This plate joins a robot arm to its floor stand. Positions are from the arm's vertical axis, at the plate's centre.

- Above: the arm's cast foot, 335 mm square and hollow within Ø262. Four M16 bolts hold it on a 290 mm square.
- Two locating pins with Ø8 m6 shanks, 10 mm long, at (110, 145) and (−110, −145).
- The foot drains through four Ø8 holes at radius 84, on the diagonals.
- Nine screws round the axis, with heads out to Ø100, are driven from below.
- Below: four steel legs of 76.2 mm square tube, centred at ±428.9 both ways, with 63.5 mm rails between them.
- Load: 160 kg, and an overturning moment of 1,600 N m at peak acceleration.
- The foot needs a flat seat after the stand is complete.
- The floor space is 1.2 m square.
- Weld shop, indoors; 800 a year.

The plate has to span the legs and still give the foot a true seat. It is plasma-cut from 15.88 mm S235, which welds to the legs. At 940 mm square it passes their outer faces by 3 mm.

Half the overturning moment bends it beside the foot. Over the foot's width alone that is 800 N m / (335 × 14.88² / 6) = 65 MPa.

Welding warps the plate, so the seat is milled 1 mm deep afterwards, with 3 mm to spare round the foot. The pin holes are reamed to 7.98 mm in the same set-up, for a press fit. A Ø200 island under the hollow foot stays unmilled. A 50 mm wide channel through it drains the seat to the Ø110 service hole, which clears the Ø100 ring of screw heads.

The M16 threads go right through. Four Ø9 holes continue the foot's drains, and the outer edges are chamfered 1 mm.

The part in CadQuery (millimetres):

```python
"""Stand top."""

import math
import cadquery as cq

TIGHT = 0.02  # off a reamed hole, for a pin that is pressed in
CLEARANCE = {3: 3.4, 4: 4.5, 5: 5.5, 6: 6.6, 8: 9, 10: 11, 16: 18}
STAND_W, PLATE = 940, 15.88
TOP_CHAMFER = 1  # on the top's cut edges
SEAT_DEPTH, SEAT_MARGIN, SEAT_ISLAND = 1, 3, 200  # the base's seat is milled into the welded stand, round an island under its hollow
SERVICE_D = 110  # under the base, for the waist's carrier screws
FOOT_W = 335
FOOT_R = 22
FOOT_BOLTS = 290
LOCATING_AT = 110
PIN_SHANK = (8, 10)
TROUGH_IN = 90


def polar(r, angle):
    return r * math.cos(math.radians(angle)), r * math.sin(math.radians(angle))


def circle_of(count, pcd, start=0):
    return [polar(pcd / 2, start + 360 * k / count) for k in range(count)]


def corners_of(width, height, x=0, y=0):
    return [(x + i * width / 2, y + k * height / 2) for i, k in ((1, 1), (-1, 1), (-1, -1), (1, -1))]


SEAT_Z = PLATE - SEAT_DEPTH
SEAT_HALF, SEAT_R = FOOT_W / 2 + SEAT_MARGIN, FOOT_R + SEAT_MARGIN
BASE_DRAINS = circle_of(4, 2 * (TROUGH_IN - 6), 45)
FOOT_HOLES = corners_of(FOOT_BOLTS, FOOT_BOLTS)
LOCATING_HOLES = corners_of(2 * LOCATING_AT, FOOT_BOLTS)

top = (
    cq.Workplane("XY")
    .rect(STAND_W, STAND_W)
    .extrude(PLATE)
    .edges("|Z")
    .fillet(4)
    .faces(">Z")
    .edges()
    .chamfer(TOP_CHAMFER)
    .faces(">Z")
    .workplane(origin=(0, 0, 0))
    .hole(SERVICE_D)
    .faces("<Z")
    .edges()
    .chamfer(TOP_CHAMFER)
)

# Drain holes
top = top.faces(">Z").workplane(origin=(0, 0, 0)).pushPoints(BASE_DRAINS).hole(CLEARANCE[8])

# Foot bolts, M16
top = top.faces(">Z").workplane(origin=(0, 0, 0)).pushPoints(FOOT_HOLES).hole(16)

# The seat and the pins' holes are cut in one set-up, after welding.
stock = 6
seat_plane = cq.Plane(origin=(0, 0, SEAT_Z))
channel = (
    cq.Workplane(seat_plane)
    .center(SEAT_HALF / 2, 0)
    .rect(SEAT_HALF, 2 * SEAT_R)
    .extrude(stock)
)  # it drains to the service hole
island = cq.Workplane(seat_plane).circle(SEAT_ISLAND / 2).extrude(stock).cut(channel)
seat = (
    cq.Workplane(seat_plane)
    .rect(2 * SEAT_HALF, 2 * SEAT_HALF)
    .extrude(stock)
    .edges("|Z")
    .fillet(SEAT_R)
    .cut(island)
)
top = top.cut(seat)

# Locating pins, drilled and then reamed
pin_d, pin_depth = PIN_SHANK[0] - TIGHT, PIN_SHANK[1] + 0.5
pins = cq.Workplane(seat_plane).pushPoints(LOCATING_HOLES[::2])
drilled = pins.circle(round(pin_d - 0.2, 1) / 2).extrude(-pin_depth - 1)
reamed = (
    cq.Workplane(seat_plane)
    .pushPoints(LOCATING_HOLES[::2])
    .circle(pin_d / 2)
    .extrude(-pin_depth)
)
top = top.cut(drilled).cut(reamed)

result = top
```
